Last gear in the train that turns a scrubbing roller on a pool robot. Measure from the shoulder on the roller's shaft, outward.

- Shaft: 12 across, with two flats 9 apart from the shoulder to its end.
- Driving gear: 41 teeth, module 1.5, 20°, face from 0 to 8, its teeth thinned from 0 to 1 as a lead-in, centre distance 45.75.
- A side brush on the same shaft starts at 21. Your part must keep it there.
- Between 8 and 21 the shaft leaves its housing through a hole 17.5 across at the narrowest.

The roller turns at about 77 rpm. If it jams, the pinion sees 2.2 N m until the motor's limit acts. Gritty pool water, no grease. We build 12,000 a year.

The centre distance leaves no choice of teeth: 2 × 45.75 / 1.5 - 41 = 20. The pinion is moulded in acetal, which runs wet without grease.

At 2.22 N m the tooth force is 2.22 / 0.015 = 148 N. The driving gear's lead-in leaves 7 mm of full face, which gives 148 / (7 × 1.5 × 0.32) = 44 MPa at the tooth's root, acceptable for a short jam but not for steady running.

A sleeve 16 across runs on from the gear to 21. It sets the side brush's distance without a loose spacer, and it passes the 17.5 hole with more than 0.5 all round. Only the gear's bore has flats, 9.1 apart, with a lead-in at the shoulder end. The sleeve's bore is round.

Solid acetal between bore and teeth would sink as it cools, so a ring-shaped groove 5 deep splits it into two walls of about 2.5. Behind the flats the inner one is still up to 4 thick and may sink a little, so measure the 9.1 on the first mouldings.

CAD program (build123d, mm):

```python
"""Roller pinion. z points outward along the shaft, whose shoulder lies at z = 251."""

import math
from build123d import *

DEEP_DRAFT = 0.6
FLOOR_PLANE = Plane.XY
AXLE_D = 12
MODULE, BACKLASH = 1.5, 0.25
PINION_TEETH = 20
GEAR_WIDTH = 8
GEAR_IN = 251
SHAFT_FLATS = 9
BRUSH_IN = 272


def slope(degrees):
    return math.tan(math.radians(degrees))


def polar(radius, degrees):
    return radius * math.cos(math.radians(degrees)), radius * math.sin(math.radians(degrees))


def outline(corners, grow=0.0):
    """A closed wire through corners (u, v, radius) that run counter-clockwise, moved outward by grow."""
    spots, runs = [Vector(u, v) for u, v, _ in corners], []
    for k, spot in enumerate(spots):
        a, b = (spot - spots[k - 1]).normalized(), (spots[(k + 1) % len(spots)] - spot).normalized()
        turn = math.atan2(a.cross(b).Z, a.dot(b))
        mitre = Vector(a.Y + b.Y, -a.X - b.X).normalized()
        spot += mitre * (grow / math.cos(turn / 2))
        radius = max(corners[k][2] + math.copysign(1, turn) * grow, 0.4) if corners[k][2] else 0
        back = radius * abs(math.tan(turn / 2))
        runs.append((spot - a * back, spot - mitre * math.copysign(radius / math.cos(turn / 2) - radius, turn), spot + b * back))
    edges = []
    for k, (start, middle, end) in enumerate(runs):
        edges.append(Edge.make_line(runs[k - 1][2], start))
        if corners[k][2]:
            edges.append(Edge.make_three_point_arc(start, middle, end))
    return Wire(edges)


def oblong(u0, u1, v0, v1, radius=0):
    u0, u1, v0, v1 = *sorted((u0, u1)), *sorted((v0, v1))
    return [(u0, v0, radius), (u1, v0, radius), (u1, v1, radius), (u0, v1, radius)]


def stack(corners, levels, plane=FLOOR_PLANE, grow=0.0):
    """The outline lofted through levels (height, growth)."""
    return Solid.make_loft([plane.offset(height) * outline(corners, grow + more) for height, more in levels], ruled=True)


def slab(corners, start, end, plane=FLOOR_PLANE, grow=0.0, draft=0.0, edge=0.0):
    """The outline extruded from start to end; it narrows by draft on the way, and its far edge is rounded."""
    if draft:
        solid = stack(corners, [(start, 0), (end, -slope(draft) * abs(end - start))], plane, grow)
    else:
        solid = Solid.extrude(Face(plane.offset(start) * outline(corners, grow)), plane.z_dir * (end - start))
    return solid.fillet(edge, solid.faces().sort_by(Axis(plane.origin, plane.z_dir * (end - start)))[-1].edges()) if edge else solid


def peg(d, start, end, draft=0.0, at=(0, 0), plane=FLOOR_PLANE):
    """A round boss or pin, d across at its end and wider by draft toward its start."""
    foot = Plane(plane.from_local_coords((*at, start)), plane.x_dir, plane.z_dir * math.copysign(1, end - start))
    length = abs(end - start)
    return Solid.make_cone(d / 2 + length * slope(draft), d / 2, length, foot) if draft else Solid.make_cylinder(d / 2, length, foot)


def turned(profile):
    """The profile (radius, height) revolved about z."""
    return Solid.revolve(Face(Wire.make_polygon([(r, 0, z) for r, z in profile])), 360, Axis.Z)


def flatted(d, across, start, end, both=True, draft=0.0):
    """A round with two flats, or with one; like a peg it has its size at its end."""
    return peg(d, start, end, draft) & slab(oblong(-d, d, -across / 2, across / 2) if both else oblong(-d, d, -d, across - d / 2), end, start, draft=-draft)


def teeth(count, tip=1.0, root=1.25, thin=BACKLASH / 2, grow=0.0):
    """The outline of an involute spur gear of 20 degrees, with a tooth on +x."""
    pitch = MODULE * count / 2
    base, high, low = pitch * math.cos(math.radians(20)), pitch + tip * MODULE + grow, pitch - root * MODULE + grow
    involute = lambda r: math.sqrt(max(r * r / base / base - 1, 0)) - math.acos(min(base / r, 1))
    half = lambda r: math.degrees((math.pi * MODULE / 4 - thin / 2 + grow) / pitch + involute(pitch) - involute(r))
    edges = []
    for k in range(count):
        at, flank = 360 * k / count, (low, pitch, high)
        edges.append(Edge.make_three_point_arc(*(polar(r, at - half(r)) for r in flank)))
        edges.append(Edge.make_line(polar(high, at - half(high)), polar(high, at + half(high))))
        edges.append(Edge.make_three_point_arc(*(polar(r, at + half(r)) for r in flank[::-1])))
        edges.append(Edge.make_line(polar(low, at + half(low)), polar(low, at + 360 / count - half(low))))
    return Wire(edges)


def flatted_lead_in(d, across, mouth):
    return flatted(d, across, mouth - 0.2, mouth + 0.6, True, 45)


top = GEAR_IN + GEAR_WIDTH
with BuildPart() as gear:
    extrude(Face(Pos(0, 0, GEAR_IN) * teeth(PINION_TEETH)), amount=GEAR_WIDTH, dir=(0, 0, 1))
    add(peg(16, top, BRUSH_IN, DEEP_DRAFT))
    add(turned([(8.4, GEAR_IN), (10.6, GEAR_IN), (10.4, top - 3), (8.6, top - 3)]), mode=Mode.SUBTRACT)
    add([flatted(AXLE_D + 0.1, SHAFT_FLATS + 0.1, GEAR_IN - 1, top), flatted_lead_in(AXLE_D + 0.1, SHAFT_FLATS + 0.1, GEAR_IN)], mode=Mode.SUBTRACT)
    add(peg(AXLE_D + 0.3, BRUSH_IN, top, DEEP_DRAFT), mode=Mode.SUBTRACT)

result = gear.part
```
